Below a robot's chest panel, the lower end of the metal front plate would be left bare. A small trim piece should cover it and lead the eye from the wide chest to the narrow waist.

Heights are from the face of the waist's turning drive, and widths from the middle. The front plate is flat and 4 mm thick, with two M3 threads through it at 52 mm height, 20 mm to either side. It ends at 23 mm height and is 44 mm wide there, with two flush M4 screw heads at 33 mm height, 16 mm to either side. The panel's lower edge is at 59 mm and stands 9 mm proud of the plate. The trim should not stand further out than that. Everything below 7.5 mm turns with the waist, so keep above 10 mm.

It carries no load but gets touched, and comes off for service with a hex key. We make 50 sets a year without moulds.

This is a small shaped piece without load, so I print it in black ASA with its flat back on the bed. The front then needs no support.

Seen from the front it is a pair of wings above a straight tongue. It is about 108 mm wide at the top, where it stops 1 mm below the panel, and narrows to 46 mm at the tongue, which ends 22 mm above the drive's face, clear of everything that turns.

A pointed tip would look lighter, but it wouldn't cover the plate's two lower corners: at 33 mm height it would be 25 mm wide and the plate 44 mm, and its edge would cut across the two M4 screw heads. So the tongue's sides rise straight to the wings at 41 mm, and it reaches 1 mm past the plate at both sides and below.

The front is slightly arched: about 8 mm thick in the middle and 4 mm at the sides. So it ends just behind the panel's edge in the centre and thins out towards the flanks.

Two M3 × 8 cap screws hold it. They clamp 4 mm of plastic and use the full 4 mm of thread in the plate. Their heads sit in counterbores, just below the surface.

The model, in CadQuery:

```python
"""Chest bib, as it sits on the robot: z is the height above the waist drive's face, and -y is the front.

y = 0 is the drive's axis, so the front plate's outer face is at y = -43.
"""

import cadquery as cq

COLLAR = 78  # outside of a link's ring round the case
FRAME_HALF = COLLAR / 2
FRAME_T = 4
FRAME_OUT = FRAME_HALF + FRAME_T
CLEARANCE = 3.4  # ISO 273, M3
COUNTERBORE = 6  # the head has at least the shank's room
BIB_SCREWS = [(20, 52), (-20, 52)]

# the tongue reaches 1 mm past the front plate's lower end
bib = (
    cq.Workplane("XZ", origin=(0, -FRAME_OUT, 0))
    .polyline([(23, 22), (23, 41), (38, 44), (56, 58), (-56, 58), (-38, 44), (-23, 41), (-23, 22)])
    .close()
    .extrude(53 - FRAME_OUT)
)
bib = bib.edges("|Y").edges(cq.selectors.BoxSelector((-40, -60, 40), (40, -40, 45))).fillet(6)
bib = bib.edges("|Y and <Z").fillet(4)
bib = bib.edges("|Y and >Z").fillet(1)

# the curved front
front = (
    cq.Workplane("XY")
    .polyline([(0, -54), (60, -46), (60, -40), (-60, -40), (-60, -46)])
    .close()
    .extrude(60)
    .edges("|Z and <Y")
    .fillet(300)
)
bib = bib.intersect(front)

# clearance holes, with the heads sunk below the face
result = (
    bib.copyWorkplane(cq.Workplane("XZ", origin=(0, -FRAME_OUT - 10, 0)))
    .pushPoints(BIB_SCREWS)
    .cboreHole(CLEARANCE, COUNTERBORE, 6)
)
```
